The laminated top of an isolation table is built in a folded pan, and this sheet closes it from below, bonded to a 4 mm steel plate; 150 a year, in a laboratory. From the centre of the top, the pan's opening is 1190 x 904 mm, with an 8 mm square block in each corner; three sensor cases, 32 mm across, screw up through the sheet on M6 studs at (-420, -215), (368, -326) and (-500, 140). Four air springs press on it with 140 mm discs at (±519, ±332), up to 2.25 kN each, and three eddy-current sensors, 30 mm across, measure their distance to it at (-515, -225), (515, -225) and (-515, 225), from 15 mm away.

The height sensors read this sheet, so it has to be metal, flat and unbroken above them. Steel serves, and the nearest hole is over 80 mm from a sensor's centre.

Strength comes from the plate behind it: 2.25 kN on a 140 mm disc is only 0.15 MPa. A thickness of 1.2 mm is therefore enough, and keeps the sheet stiff to handle at this size. I take galvanised steel, because the underside stays visible and then needs no paint.

The outline follows the pan's opening with 0.6 mm of play all round, 1188.8 x 902.8 mm, with an 8 mm notch at each corner for the blocks. The play lets the sheet drop into the pan without force and leaves a seam narrow enough to be closed by resin.

Three 8 mm holes pass the M6 studs with 1 mm to spare all round, and the 32 mm cases cover them. The laser cuts outline and holes together, so they agree in position.

The part in build123d (millimetres):

```python
"""Bottom skin. Also the target of the height sensors."""

from build123d import *

TOP_L = 1194
TOP_D = 908
PAN_T = 2
PAN_CORNER = 10
SKIN_T = 1.2
SKIN_PLAY = 0.6
GEOPHONES = [(-420, -215, 90), (368, -326, 70), (-500, 140, 55)]  # x, y and the angle of the sensor case's cable socket, which this sheet does not use


def pan_opening(play):
    """What the pan's flanges and corners leave open, less this play all round."""
    with BuildSketch(mode=Mode.PRIVATE) as opening:
        Rectangle(TOP_L - 2 * (PAN_T + play), TOP_D - 2 * (PAN_T + play))
        with GridLocations(TOP_L, TOP_D, 2, 2):
            Rectangle(2 * (PAN_CORNER + play), 2 * (PAN_CORNER + play), mode=Mode.SUBTRACT)
    return opening.sketch


with BuildPart() as skin:
    extrude(pan_opening(SKIN_PLAY), amount=SKIN_T)
    with Locations(*[g[:2] for g in GEOPHONES]):
        Hole(4)

result = skin.part
```
